A person walking in an exoskeleton carries a torch on a post in front of the body. This arm joins the post to the machine's left waist arm.

From the body's centre plane and the hip axis:
- Seat: a block face 223 mm out, 35 mm long and 20 mm high, centred 6 mm ahead of the axis and 112 mm above it. On it stands a tongue 10 mm high and 7 mm proud, with an M6 thumb screw, head 24 mm, in its middle.
- Post: axis 116 mm out and 300 mm ahead, its top leaning 3° inboard, with a flat 9 mm behind its axis and two M6 threads 16 mm apart, centred at the seat's height.
- A 6 mm magnet sits 7 mm behind and 12 mm below the seat's centre, for a switch.
- The arm slides off forward after one turn of the screw.
- Someone may lean straight down on the post with 200 N.
- 100 a year.

Seat and post face different ways, 90° apart, so one flat strip with a single bend joins them. It is laser-cut from 8 mm 7075-T6, 38 mm high, and rolled to a 70 mm inner radius, nearly nine thicknesses.

The rear end is a fork. Its 10.4 mm slot slides over the tongue and stops on the tongue's front corners. The tongue is 1 mm lower than the arm is thick, so the thumb screw clamps the arm and not the tongue.

At the slot's front, 200 N × 278 mm gives 56 N m, or 30 MPa in the two prongs. The post also stands 111 mm inboard, which twists the strip with 22 N m, about 31 MPa.

Two 6.6 mm holes in front follow the post's 3° lean. A 6.2 mm hole in the lower prong takes the magnet; four more of that size lie along the side.

The model, in build123d:

```python
"""Torch arm.

x points out, y to the rear and z up. The origin lies 116 mm out from the centre plane, 283 mm ahead of the hip axis and 112 mm above it.
"""

import math
from collections import namedtuple
from build123d import *

DRIVE_X = 184  # centre plane to the foot of the seat's block
PLAY = 0.1  # round the magnet in its hole, each side
CLEAR = {3: 3.4, 4: 4.5, 5: 5.5, 6: 6.6}
MAGNET_D = 6


def polar(r, angle):
    return r * math.cos(math.radians(angle)), r * math.sin(math.radians(angle))


ARM_COVER_H = 38
EYE_PITCH = 18
Strap = namedtuple("Strap", "run t high out corner back holes eye window", defaults=(0, 0, None, (), 0, False))
BINDING_SEAM = 1  # gap in a strap's rim; not used for this arm
RIM = 5
RIVET_HOLE = 4.1


def bound(strap):
    """A strap without its rim, and the rim alone; not used for this arm."""
    trim = lambda run: run and [*run[:-1], run[-1] - RIM]
    cloth = strap._replace(run=trim(strap.run), back=trim(strap.back), high=strap.high - 2 * RIM, corner=strap.corner - RIM)
    return cloth, strap._replace(holes=(), window=True)


BELT_DEEP = 244
TORCH_X, TORCH_Y, TORCH_UP, TORCH_LEAN = 116, -300, 112, 3  # the post crosses its arm TORCH_UP above the hip
TORCH_BLOCK_X = -6
TORCH_BLOCK_L = 35
TORCH_SEAT = ARM_COVER_H + 1
TONGUE_W = 10
TONGUE_PLAY = 0.4
REED_MAGNET = (TORCH_BLOCK_X + 7, TORCH_UP - 12)
TORCH_ARM_HOLES = [(x, TORCH_UP + z) for x in (-150, -90) for z in (-8, 8)]
POST_FLAT = 9
TORCH_SCREWS = (-8, 8)
TORCH_ARM_R, TORCH_ARM_T = 70, 8
TORCH_ARM_Y = TORCH_Y + POST_FLAT + TORCH_ARM_T  # the inner face of the arm's front end
TORCH_ARM = Strap([DRIVE_X + TORCH_SEAT - TORCH_X - TORCH_ARM_R, (TORCH_ARM_R, 90), TORCH_BLOCK_X + TORCH_BLOCK_L / 2 - TORCH_ARM_Y - TORCH_ARM_R], TORCH_ARM_T, 38, 0, 8, [14],
                  [(*polar(z, 90 + TORCH_LEAN), CLEAR[6]) for z in TORCH_SCREWS])
DOWN = (Align.CENTER, Align.CENTER, Align.MAX)


def block(x, y, z, mode=Mode.ADD):
    """A box between the limits on each axis."""
    with Locations([(min(x), min(y), min(z))]):
        Box(*(abs(b - a) for a, b in (x, y, z)), align=Align.MIN, mode=mode)


def slab(face, z0, z1, mode=Mode.ADD):
    extrude(Pos(0, 0, z0) * face, amount=z1 - z0, dir=(0, 0, 1), mode=mode)


def about(size, middle=0):
    return middle - size / 2, middle + size / 2


def facing(at, way):
    """A place on a face, with its z pointing out of the face."""
    return Location(Plane(at, z_dir=way))


def bored(mouths, d, depth):
    with Locations(*mouths):
        Cylinder(d / 2, depth, align=DOWN, mode=Mode.SUBTRACT)


def course(run, out):
    """The lines and arcs of a run, seen from above."""
    at, way, edges = Vector(0, -out), Vector(1, 0), []
    for step in run:
        if isinstance(step, tuple):
            centre = at + way.rotate(Axis.Z, 90) * (step[0] + out)
            edges.append(Edge.make_tangent_arc(at, way, centre + (at - centre).rotate(Axis.Z, step[1])))
        else:
            edges.append(Edge.make_line(at, at + way * step))
        at, way = edges[-1] @ 1, edges[-1] % 1
    return edges


def strap_blank(strap):
    """A strap without its holes."""
    def side(out):
        return [e.mirror(Plane.YZ) for e in course(strap.back or strap.run, out)], course(strap.run, out)

    inner, outer = side(strap.out), side(strap.out + strap.t)
    ends = [Edge.make_line(a[-1] @ 1, b[-1] @ 1) for a, b in zip(inner, outer)]
    with BuildPart() as blank:
        slab(Face(Wire([*inner[0], *inner[1], *outer[0], *outer[1], *ends])), *about(strap.high))
        if strap.corner:
            tips = [end.center() + Vector(0, 0, z) for end in ends for z in about(strap.high)]
            fillet([blank.edges().sort_by_distance(tip)[0] for tip in tips], strap.corner)
    return blank.part


def rolled(strap):
    """A flat blank laid round its run."""
    with BuildPart() as piece:
        add(strap_blank(strap))
        if strap.window:
            add(strap_blank(bound(strap)[0]._replace(out=strap.out - 1, t=strap.t + 2)), mode=Mode.SUBTRACT)
            block((0, BELT_DEEP), about(2 * BELT_DEEP), about(BINDING_SEAM), Mode.SUBTRACT)
        for x, z, d in strap.holes:
            bored([facing((x, -strap.out, z), (0, 1, 0))], d, strap.t)
        if strap.eye:
            with Locations(*[facing((0, loop_depth(strap), z), (1, 0, 0)) for z in about(EYE_PITCH)]):
                Hole(RIVET_HOLE / 2)
    return piece.part


def loop_depth(strap):
    """From a strap's crown to its rivet holes; not used for this arm."""
    return strap.run[1][0] + strap.run[2] - strap.eye


def torch_fork():
    """The slot, centred on the arm's rear end, and the holes ahead of it. The slot's round end stops on the tongue's corners."""
    wide = TONGUE_W + TONGUE_PLAY
    with BuildSketch() as sketch:
        SlotCenterToCenter(2 * TORCH_BLOCK_L - math.sqrt(wide ** 2 - TONGUE_W ** 2), wide)
        with Locations((-TORCH_BLOCK_X - TORCH_BLOCK_L / 2, -TORCH_UP)), Locations(REED_MAGNET, *TORCH_ARM_HOLES):
            Circle(MAGNET_D / 2 + PLAY)
    return sketch.sketch


with BuildPart() as arm:
    add(rolled(TORCH_ARM))
    extrude(Plane.YZ * Pos(TORCH_BLOCK_X + TORCH_BLOCK_L / 2 - TORCH_ARM_Y, 0) * torch_fork(), amount=DRIVE_X, mode=Mode.SUBTRACT)

result = arm.part
```
